A toy's leg is posed by hand on this pivot, 10° either way. It goes in from inside the body. Datum: the body wall's inner face on the hip axis, outward positive.

Body: bore 16.25 in a 1.6 mm wall, which is sunk 0.5 from outside, 20 across, for the O-ring; inside, a recess 22.6 across with 1.8 mm of depth free. Two stop pockets, 1.2 deep, reach 15.5 from the axis, 38° either side of straight down, each letting a 5 mm wide stop swing. Radial grooves, 0.18 deep and 0.86 wide, lie at 0 and ±10° from each quarter.

Leg: seats at 2.35. Its socket runs to 6.0, 7.5 high between flats, centred 1.2 above the axis, with ends on a 16 mm circle and 0.6° draft. Two 2 mm screws (heads 3.8) enter it from inside, 4.6 either side. Between them a motor plug needs a slot 5.4 high, 3.2 wide. A 16 × 1.5 O-ring round the pivot gives friction.

Load: a child's 70 N pull, along the axis or fore and aft at the toes, 54 mm below it. 120,000 a year.

The piece must turn in a plastic wall, click, stop and let a plug through. Acetal slides well on the body and rides over the clicks while the O-ring gives, and one moulding does all four jobs.

A 22 mm flange, 1.5 mm thick, bears on the wall's inner face. At 70 N its root sees 70/(π × 16 × 1.5) = 0.9 MPa. The 16 mm journal leaves 0.25 mm of play and ends at 2.35 mm, where the leg seats. It is cored out to a 1.5 mm wall.

Beyond it the key, 7.4 mm between flats and 3.65 mm long, carries the twist, so the screws don't have to. Being off the axis, it enters one way only. The screws' heads sink into wells with 1.5 mm floors, either side of the plug's slot.

Two levers, 5 mm wide and reaching 15 mm from the axis, end the swing. The pull at the toes is 70 × 0.054 = 3.8 N m, which puts about 145 N on each, 2 mm out from the flange's edge. The root, 5 mm wide and 1.2 mm thick, sees 145 × 2/(1.2 × 5²/6) = 58 MPa in bending, close to acetal's yield of about 65 MPa: the place to test first. Four ridges, 0.15 mm high, drop into the grooves.

The part in CadQuery (millimetres):

```python
"""Hip crank. The axis is z, pointing outward from the flange's face; x points up, and the two levers that end the swing point down."""

import cadquery as cq

SIDES = -1, 1
WALL = 1.6
HEAD_D = 3.8
CLEAR_D = 2.3
FLOOR = 1.5
POCKET_Y = 15.4
HIP_D, CRANK_R, CRANK_T, HIP_PAD = 16, 11, 1.5, 1.2  # the levers are HIP_PAD thick, as much as the stop pockets are deep
HIP_KEY, HIP_KEY_UP, HIP_KEY_END, HIP_SCREW_OFF, HIP_SLOT = 7.4, 1.2, 19.8, 4.6, (3.2, 5.4)  # the slot passes the motor's plug
LEVERS, LEVER_R, LEVER_W = (232, 308), 15, 5
CLICKS, CLICK_H, CLICK_W = 4, 0.15, 0.8  # ridges on the flange drop into grooves at 0 and at each end of the swing
HIP_RING_SUNK = (0.5, 0.45)
LEG_Y = 25
LEG_FLAT = 9.3

CRANK_Y = POCKET_Y - WALL  # the crank's flange bears on the torso's inner face
HIP_JOURNAL = LEG_Y - LEG_FLAT + HIP_RING_SUNK[1] - CRANK_Y


def click():
    """A low ridge along x, across the flange's face at z = 0."""
    half, start, end = CLICK_W / 2, HIP_D / 2 - 0.5, CRANK_R - 0.2
    return (
        cq.Workplane("YZ", origin=(start, 0, 0))
        .polyline([(-half, -0.3), (half, -0.3), (half, 0), (0, CLICK_H), (-half, 0)])
        .close()
        .extrude(end - start)
    )


def hip_key(end):
    """The crank's end, along z: the journal between two flats, which lie off its axis so that it fits one way only. Key and socket have the same draft."""
    start, draft = HIP_JOURNAL - 0.5, 0.6
    taper = cq.Workplane(origin=(0, 0, start)).circle((HIP_D - 0.05) / 2).extrude(end - start, taper=draft)
    flats = cq.Workplane(origin=(HIP_KEY_UP, 0, start)).rect(HIP_KEY, 2 * HIP_D).extrude(end - start, taper=draft)
    return taper.intersect(flats)


def hip_slot(z0, z1):
    x, y, r = HIP_SLOT[1] / 2, HIP_SLOT[0] / 2, 0.6
    return (
        cq.Workplane(origin=(HIP_KEY_UP, 0, z0))
        .moveTo(x - r, -y)
        .bezier([(x, -y), (x, -y + r)], includeCurrent=True)
        .lineTo(x, y - r)
        .bezier([(x, y), (x - r, y)], includeCurrent=True)
        .lineTo(-x + r, y)
        .bezier([(-x, y), (-x, y - r)], includeCurrent=True)
        .lineTo(-x, -y + r)
        .bezier([(-x, -y), (-x + r, -y)], includeCurrent=True)
        .close()
        .extrude(z1 - z0)
    )


journal, end = HIP_JOURNAL, HIP_KEY_END - CRANK_Y

crank = cq.Workplane().circle(CRANK_R).extrude(-CRANK_T)
for angle in LEVERS:
    lever = cq.Workplane(origin=(0, 0, -HIP_PAD)).box(LEVER_R, LEVER_W, HIP_PAD, centered=(False, True, False))
    crank = crank.union(lever.rotate((0, 0, 0), (0, 0, 1), angle - 90))

crank = crank.union(cq.Workplane().circle(HIP_D / 2).extrude(journal).faces(">Z").edges().chamfer(0.3))
crank = crank.union(hip_key(end).faces(">Z").edges().chamfer(0.3))
for i in range(CLICKS):
    crank = crank.union(click().rotate((0, 0, 0), (0, 0, 1), i * 360 / CLICKS))

hollow = cq.Solid.makeCone((HIP_D - 3) / 2, (HIP_D - 3.2) / 2, journal - FLOOR + CRANK_T, cq.Vector(0, 0, -CRANK_T))
crank = crank.cut(cq.Workplane(obj=hollow)).cut(hip_slot(-2, end + 1))

for s in SIDES:
    x, y = HIP_KEY_UP, s * HIP_SCREW_OFF
    head = cq.Solid.makeCone((HEAD_D + 0.5) / 2, (HEAD_D + 0.35) / 2, end - FLOOR + 2, cq.Vector(x, y, -2))
    shank = cq.Workplane(origin=(x, y, 0)).circle(CLEAR_D / 2).extrude(end + 1)
    crank = crank.cut(cq.Workplane(obj=head)).cut(shank)

result = crank
```
